Eleven leads must pass up through the grease-filled middle of a robot's turning reducer and stay clean.

Take the underside of the base's deck as zero, up as positive. The deck is 24 mm thick with a 45 mm bore. Round the part, up to 130 mm, turns a gear sleeve of 48 mm bore. A lip seal for a 45 mm shaft sits in the turning column from 160 to 168 mm and sweeps 160° either way. The leads need a 33 mm passage; bought nylon bushes line both mouths, each with a shank for a 38 mm bore, 12 mm long, and a 48 mm flange 4 mm thick. The lower bush is held by a plate at −20 mm. A rubber seal closes the column at 192 mm.

The part stands still and carries no load but the seal's drag. We need 300 a year.

The bushes ask for a 38 mm bore and the seal for a 45 mm outside, which leaves a 3.5 mm wall. I turn it from C45 tube and leave the bore as drawn, since only the bushes have to fit it.

It goes in from below. A 48 mm collar stops against the deck and fixes the height; it is 16 mm long, so that the bush's flange just reaches the plate at −20 mm. The lowest 25 mm above the collar are ground 0.06 mm over 45 for a press fit in the deck, which also keeps the grease in.

Above that the tube is ground to 44.94 mm. It passes the deck's bore freely until the press seat arrives, clears the turning sleeve by 1.5 mm, and gives the lip a smooth track. It ends at 182 mm. The upper bush's flange then stays 6 mm below the rubber.

A plain 1 mm chamfer is too blunt to lead the tube into the seal. The lip faces the grease, so the tube meets it from the front, and a 45° edge that starts at 42.9 mm can fold it back. A seal for a 45 mm shaft wants the end down to about 41.5 mm on a gentle slope: the last 5 mm taper to 41.5 mm, at 19° to the axis, and both edges of the slope are rounded to 0.5 mm. It begins at 177 mm, 9 mm above the seal, so the lip runs on the full diameter.

The part in CadQuery (millimetres):

```python
"""Cable tube."""

import math
import cadquery as cq

LEAD = 0.5  # lead-in of bores and shaft ends
J1_FACE = 210
DECK_UNDER = 186
TUBE_D, TUBE_BORE, TUBE_TOP, TUBE_COLLAR = 45, 38, 368, (48, 16)
TUBE_LEAD = (41.5, 5, 0.5)  # the slope that opens the seal's lip: its small end, its length, and the rounding of its edges


def broken(*points):
    """A turned profile through (r, z); a third number chamfers that corner."""
    line = []
    for before, (r, z, *edge), after in zip(points[-1:] + points, points, points[1:] + points):
        if not edge:
            line.append((r, z))
            continue
        for other in (before, after):
            run = math.hypot(other[0] - r, other[1] - z)
            line.append((r + (other[0] - r) * edge[0] / run, z + (other[1] - z) * edge[0] / run))
    return tuple(line)


PRESS = 0.06
TUBE_SEAT, TUBE_JOURNAL = J1_FACE - DECK_UNDER + 1, TUBE_D - 0.06
TUBE_SLOPE = ((TUBE_JOURNAL / 2, TUBE_TOP - DECK_UNDER - TUBE_LEAD[1]), (TUBE_LEAD[0] / 2, TUBE_TOP - DECK_UNDER))
TUBE_PROFILE = broken((TUBE_BORE / 2, -TUBE_COLLAR[1], 1), (TUBE_COLLAR[0] / 2, -TUBE_COLLAR[1], LEAD), (TUBE_COLLAR[0] / 2, 0), ((TUBE_D + PRESS) / 2, 0), ((TUBE_D + PRESS) / 2, TUBE_SEAT),
                      (TUBE_JOURNAL / 2, TUBE_SEAT + 2), *TUBE_SLOPE, (TUBE_BORE / 2, TUBE_TOP - DECK_UNDER, 1))


def on_slope(edge):
    """Whether a circular edge bounds the lead-in slope."""
    return any(math.hypot(edge.radius() - r, edge.Center().z - z) < 1e-3 for r, z in TUBE_SLOPE)


result = (
    cq.Workplane("XZ")
    .polyline(TUBE_PROFILE)
    .close()
    .revolve(360, (0, 0, 0), (0, 1, 0))
    .edges("%CIRCLE")
    .filter(on_slope)
    .fillet(TUBE_LEAD[2])
)
```
